Store six spare crimping dies upright, side by side, so that each lifts out by hand.

- Each die has a body 32.5 mm long and 10 mm wide. Below it hangs a tongue 32 long, 3.9 thick and 11.5 deep, its centre 3.75 mm off the body's centre. Two ribs stand 0.6 mm out under the body.
- One further die is 12 mm wide over part of its length. It must fit whichever place is empty.
- The shelf sits in a steel box, 66.6 mm wide inside, and is fixed to the box before coating.
- From the box's back wall, 42 mm of depth is free before the closed door's ribs.
- Load: about 0.2 kg of dies, and carrying shocks.
- 3,000 a year, two in each machine.

The tongues make the simplest holder: a sheet with six slots, in which each die hangs by the ribs under its body. I use 1.2 mm DC01, laser-cut with one bend. The 10 mm lip turns down at the back and gives a face to spot-weld to the box.

The slots are 4.8 × 32.6 mm, so a tongue has 0.9 mm of play across and 0.6 mm along. At 10.8 mm pitch six dies take 5 × 10.8 + 10 = 64 mm of the 66 mm width. A 12 mm die beside a 10 mm one needs 11 mm between centres. That is 0.2 mm more than the pitch, so its neighbours must shift aside. That is the price of six places in this width. Slots of 4.3 mm would give exactly that shift on bare steel, but a coat of 0.05 mm on each face would narrow them to 4.2 mm and the shift to 0.15 mm, and the 12 mm die would miss a middle place by 0.05 mm on each side. The 4.8 mm slots are 4.7 mm wide when coated. They allow 0.4 mm of shift and leave 0.2 mm of clearance on each side; that fit is still to be tested.

The shelf is 41.5 mm deep and leaves 3.5 mm of metal in front of the slots.

The model, in OpenSCAD:

```openscad
// Shelf.

$fn = 96;

COVER_T = 1.2;
BEND_R = 1.2;
SHELF_W = 66;
SHELF_D = 41.5;
SHELF_LIP = 10;
SHELF_PITCH = 10.8;
SHELF_SLOT_Y = -21.7;
SHELF_SLOTS = 6;  // one fewer than the die sets
TONGUE_T = 3.9;
TONGUE_L = 32;

eps = 0.01;

// A quarter arc around c, from +x to +y.
function quarter(c, r) =
    let (n = $fn / 4)
    [for (i = [0 : n]) c + r * [cos(90 * i / n), sin(90 * i / n)]];

function reversed(points) = [for (i = [len(points) - 1 : -1 : 0]) points[i]];

// The section of the sheet: a flat shelf with a lip bent down at its back.
module bent(depth, lip, t, r = BEND_R) {
    c = [-r - t, -r - t];
    polygon(concat(
        [[0, -lip]],
        quarter(c, r + t),
        [[-depth, 0], [-depth, -t]],
        reversed(quarter(c, r)),
        [[-t, -lip]]
    ));
}

module shelf() {
    difference() {
        rotate([90, 0, 90])
            linear_extrude(SHELF_W, center = true)
                bent(SHELF_D, SHELF_LIP, COVER_T);

        for (i = [0 : SHELF_SLOTS - 1])
            translate([(i - (SHELF_SLOTS - 1) / 2) * SHELF_PITCH, SHELF_SLOT_Y, -COVER_T / 2])
                cube([TONGUE_T + 0.9, TONGUE_L + 0.6, COVER_T + 2 * eps], center = true);  // coated, it still lets a die shift aside for the 12 mm one
    }
}

shelf();
```
